- Job: closes the underside of a flat truss that carries an overhung wire pulley on a saw's swinging arm.
- Datum: the arm's upper pivot, x outward, z up, in mm.
- Two 6 mm side plates, inner faces 105 mm apart. Their lower edges run straight from (440, -1135) to (1365, -1222).
- A round boss, 80 mm across, joins the plates at (1300, -1150).
- A 6 mm top plate closes the other side; at x = 1250 it lies at z = -1069.
- The pulley pulls with 4.8 kN, 112.5 mm in front of the truss's middle plane, and so twists it.
- Painted with the truss; slurry and frost.
- Quantity: 12 a year.

Twist decides this piece: 4.8 kN × 112.5 mm = 540 Nm. Left open below, the section at the outer end, about 130 mm high, would see some 120 MPa in torsion and would wind up visibly. Closed, it encloses 130 × 111 mm, the shear flow is 19 N/mm, and a 6 mm wall sees only 3 MPa.

So a plain strip is enough: 803 × 105 × 6 mm, laser-cut from S355. The thickness matches the plates it is welded to; strength alone would allow less.

It lies parallel to the plates' lower edges with its underside about 9 mm inside them, which leaves room for a fillet weld on each side. It ends about 28 mm short of the boss, so it needs no cut-out.

CAD program (FreeCAD, mm):

```python
"""Truss sole, drawn flat about its own centre: x along the strip, y across the truss. Only the ends in TRUSS_WEBS are (x, z) from the arm's upper pivot."""

import math
import FreeCAD as App
import Part
from FreeCAD import Vector

WEB_T = 6

TRUSS_GAP = 105
TRUSS_WEBS = {"Truss sole": ((450, -1124), (1250, -1199))}

ends = TRUSS_WEBS["Truss sole"]
length = math.floor(math.dist(*ends))
width = TRUSS_GAP
thickness = WEB_T

result = Part.makeBox(length, width, thickness, Vector(-length / 2, -width / 2, -thickness / 2))
Part.show(result)
```
